Each end of a desk stands on two steel legs, and this low member joins them so that the desk can't sway from front to back. Datum: midway between the legs, on the member's own axis.

- The legs are vertical round tubes, 25 mm across with 1.5 walls, with axes at y = ±195. The member is welded between them.
- A solid spigot, 15 mm square, is welded to its inner face at y = 160 and carries a crossbar. A foot on the crossbar can bring up to 300 N down and up to 47 Nm of twist about this member's axis.
- A foot may also rest on the member itself, with 300 N.
- The frame is powder-coated after welding.
- Two per desk, 6,000 a year.

Twist is the larger demand, so I want a closed section, and one with a flat side for the spigot. Square S235 tube, 20 x 20 with a 2 mm wall, gives both. The 47 Nm makes a shear stress of 47,000/(2 x 18² x 2) = 36 MPa. A 300 N foot at mid-length gives about 43 MPa in bending, even with the vent hole there. The spigot's load enters through a single wall, which is why I prefer 2 mm to the legs' 1.5.

The tube is sawn to 375 and both ends are coped on the mill to a 25 mm diameter, so they wrap the legs closely enough for a sound weld. Being 20 wide against 25, the tube leaves the weld room on the curve of each leg.

Once both ends are welded the tube is sealed. A 3 mm vent in the middle of the underside lets the hot gas out.

The model, in FreeCAD:

```python
"""Stretcher. Coped to the legs, and vented underneath for welding. Its thicker wall carries the spigot.

The tube is modelled along x, which is the brief's y. The origin is the brief's datum, and z is up.
"""

import FreeCAD as App
import Part
from FreeCAD import Vector

LEG_D = 25
LEG_Y = 195
TUBE = 20
TUBE_R = 2
STRETCHER_WALL = 2
TUBE_INNER_R = 0.5
VENT_D = 3


def rounded_bar(length, side, radius):
    bar = Part.makeBox(length, side, side, Vector(-length / 2, -side / 2, -side / 2))
    long_edges = [e for e in bar.Edges if abs(e.tangentAt(e.FirstParameter).x) > 0.9]
    return bar.makeFillet(radius, long_edges)


def square_tube(length, wall):
    inner = TUBE - 2 * wall
    bore = rounded_bar(length, inner, TUBE_INNER_R)
    return rounded_bar(length, TUBE, TUBE_R).cut(bore)


# The tube runs from leg centre to leg centre, and the copes trim it to length
leg = Part.makeCylinder(LEG_D / 2, 2 * TUBE, Vector(LEG_Y, 0, -TUBE))
opposite_leg = leg.rotated(Vector(0, 0, 0), Vector(0, 0, 1), 180)
vent = Part.makeCylinder(
    VENT_D / 2, 2 * STRETCHER_WALL, Vector(0, 0, -TUBE / 2 - STRETCHER_WALL)
)
stretcher = square_tube(2 * LEG_Y, STRETCHER_WALL).cut(leg).cut(opposite_leg).cut(vent)

result = stretcher.removeSplitter()
Part.show(result)
```
